Two fixed fins keep a survey submersible's tail behind it at 3 knots; thrusters do the steering. That makes 4 fins a year.

Each stands on a threaded M12 post on the hull's centreline, which ends 148 above the skin. Measure from the post. The skin under the fin is straight across, and lengthwise an arc of 1,520 radius with its crest 529 ahead. An 8 mm dowel stands 91 aft, 16 proud of the skin. A thruster's cable crosses behind, its middle 170 aft.

A spring pack, 23 across and 14 high, and a nut hold the fin down with 1,000 N on deck and 650 N at 2,000 m, where the foam below has shrunk. Water from the side at 3 knots presses with about 1.2 kPa.

About 0.038 m² of fin at 1.2 kPa gives some 46 N, half-way up, so 3 N m at the root. The springs still hold 650 N at depth, and over half the root's thickness, about 16, that resists 10 N m. So the fin needs no glue.

The section is symmetric, 12% thick, and tapers to a 257 chord at the tip, 131 above the skin at the post. Its underside copies the arc of the tail, so it beds along its length, save for the last 11 mm, which hang up to 6 clear of the skin. Such a shape is slow to mill and needs no tooling when sintered from nylon powder; PA12 doesn't corrode.

A 12.5 hole takes the post. The spring pack sinks into a 23.6 counterbore, 14 deep, so the nut sits at the tip. That leaves only about 2 mm of wall on each side. The dowel enters an 8.1 hole and stops the fin from turning on its post. That hole is 18 deep: 16 would leave nothing over the dowel's end, and a dowel set slightly high would hold the fin off the skin. Sintering holds a hole only to about 0.3 either way, so one sintered at 8.1 could come out at 7.8, too tight for the dowel. It is sintered at 7.5 instead, and drilled to 8.1.

The model, in FreeCAD:

```python
"""Fin, the upper one, drawn where it stands on the vehicle: x runs aft from the nose, and z up from the hull's axis.
The post is at x = 3469, where the skin lies at z = 292."""

import math
import FreeCAD as App
import Part
from FreeCAD import Vector

HULL_R, DECK_Z = 432, 387
TAPER_X = 2940
TAPER_DECK_R = 1520
FIN_PACK = (12.2, 23, 14)
FIN_ROOT, FIN_TIP, FIN_POST_X, FIN_PIN_X, FIN_THICK = (3318, 3634, 225), (3335, 3592, 423), 3469, 3560, 0.12
Z = Vector(0, 0, 1)


def pocket(at, along, d, depth):
    """A flat-bottomed round pocket, to be cut from the piece being built."""
    return Part.makeCylinder(d / 2, depth, Vector(*at), along)


def deck_height(x):
    return DECK_Z - TAPER_DECK_R + math.sqrt(TAPER_DECK_R**2 - max(x - TAPER_X, 0) ** 2)


def tail_deck():
    """The round of the deck over the tail, right across the hull."""
    return Part.makeCylinder(
        TAPER_DECK_R, 2 * HULL_R, Vector(TAPER_X, -HULL_R, DECK_Z - TAPER_DECK_R), Vector(0, 1, 0)
    )


FIN_PIN_Z = deck_height(FIN_PIN_X)


def foil(front, back, z):
    """A symmetric section: an elliptic nose over three tenths of the chord, and arcs to a blunt trailing edge."""
    nose, half = 0.3 * (back - front), FIN_THICK * (back - front) / 2
    x = front + nose

    # the side arcs leave the nose parallel to the chord
    run, drop = back - x, half - 1
    r = (run**2 + drop**2) / (2 * drop)
    a = math.atan2(drop, run)  # half of the arc's angle
    mid_x, mid_y = x + r * math.sin(a), half - r * (1 - math.cos(a))

    ellipse = Part.Ellipse(Vector(x, 0, z), nose, half)
    return Part.Wire([
        Part.ArcOfEllipse(ellipse, math.pi / 2, 3 * math.pi / 2).toShape(),
        Part.Arc(Vector(x, -half, z), Vector(mid_x, -mid_y, z), Vector(back, -1, z)).toShape(),
        Part.LineSegment(Vector(back, -1, z), Vector(back, 1, z)).toShape(),
        Part.Arc(Vector(back, 1, z), Vector(mid_x, mid_y, z), Vector(x, half, z)).toShape(),
    ])


def make_fin():
    fin = Part.makeLoft([foil(*FIN_ROOT), foil(*FIN_TIP)], True, True)
    fin = fin.cut(tail_deck())  # the root follows the tail
    fin = fin.cut(pocket((FIN_POST_X, 0, 0), Z, 12.5, 500))
    fin = fin.cut(pocket((FIN_POST_X, 0, FIN_TIP[2]), -Z, FIN_PACK[1] + 0.6, FIN_PACK[2]))
    fin = fin.cut(pocket((FIN_PIN_X, 0, FIN_PIN_Z + 18), -Z, 8.1, 40))  # ends 2 over the dowel; sintered at 7.5, then drilled to this size
    return fin


result = make_fin()
Part.show(result)
```
